- Sits between a torch's metal hand nut and the live fitting of its neck. It passes on the nut's pressure but no current.
- Datum: the flat face where the fitting meets the torch body; distances run forward.
- Fitting: collar 23.5 mm across from 0 to 7 mm, then 19 mm across to 19 mm. From there a silicone jacket, 18 mm across, covers the neck.
- Nut: its lip has a 23.5 mm hole and presses backward at 10 mm. Behind the lip the nut has 30 mm clear inside.
- Pressure: about 1 kN, tightened by hand.
- It must reach its place over the neck's free end: a 15 mm tube with a 35° bend of 100 mm radius.
- Warm, with spatter near by.
- 300 needed each year.

Phenolic laminate insulates, bears pressure when warm and can be turned thin, so it suits a sleeve like this.

Inside, the bush follows the fitting with 0.3 mm of play: 23.8 mm round the collar, then 19.3 mm. Outside it is 29 mm up to the nut's lip and 23 mm beyond. Between the collar's front and the lip stands a web 3 mm thick. The nut's 1 kN shears it over π × 23.5 × 3 = 221 mm², or 4.5 MPa.

The rear end starts 0.5 mm in front of the joint face. The bush can then never touch the torch body, and all the pressure goes into the collar.

The nose runs on to 25 mm, 6 mm past the end of the fitting and over the jacket, so no bare brass shows in front of the nut. In the neck's bend a tube bows by 25²/(8 × 100) = 0.8 mm over the bush's length. The 19.3 mm bore has 4.3 mm to spare on the bare tube, so the bush slides round.

The model, in FreeCAD:

```python
"""Neck bush."""

import FreeCAD as App
import Part
from FreeCAD import Vector

LEAD_IN = 0.5
FITTING_COLLAR = 23.5
FITTING_COLLAR_T = 7
FITTING_D = 19
NECK_BUSH, NECK_BUSH_NOSE, NECK_BUSH_PLAY = (29, 10), (23, 25), 0.3  # diameter and end: keeps the hand nut off the live fitting


def turned(profile):
    """A solid of revolution about the Z axis; corners are (diameter, height)."""
    corners = [Vector(d / 2, 0, z) for d, z in profile]
    face = Part.Face(Part.makePolygon(corners + corners[:1]))
    return face.revolve(Vector(0, 0, 0), Vector(0, 0, 1), 360)


def stepped(start, *steps, lead=LEAD_IN, bore=False):
    """The corners of a turned contour from steps of (diameter, where it ends), with a chamfer at both ends."""
    corners, way = [], 2 * lead if bore else -2 * lead
    for d, end in steps:
        corners += [(d, start), (d, end)]
        start = end
    (d0, z0), (d1, z1) = corners[0], corners[-1]
    return [(d0 + way, z0), (d0, z0 + lead), *corners[1:-1], (d1, z1 - lead), (d1 + way, z1)]


def bush(outside, inside):
    return turned(outside + inside[::-1])


inside = stepped(0.5, (FITTING_COLLAR + NECK_BUSH_PLAY, FITTING_COLLAR_T), (FITTING_D + NECK_BUSH_PLAY, NECK_BUSH_NOSE[1]), lead=0.3, bore=True)
insulator = bush(stepped(0.5, NECK_BUSH, NECK_BUSH_NOSE), inside)

result = insulator
Part.show(result)
```
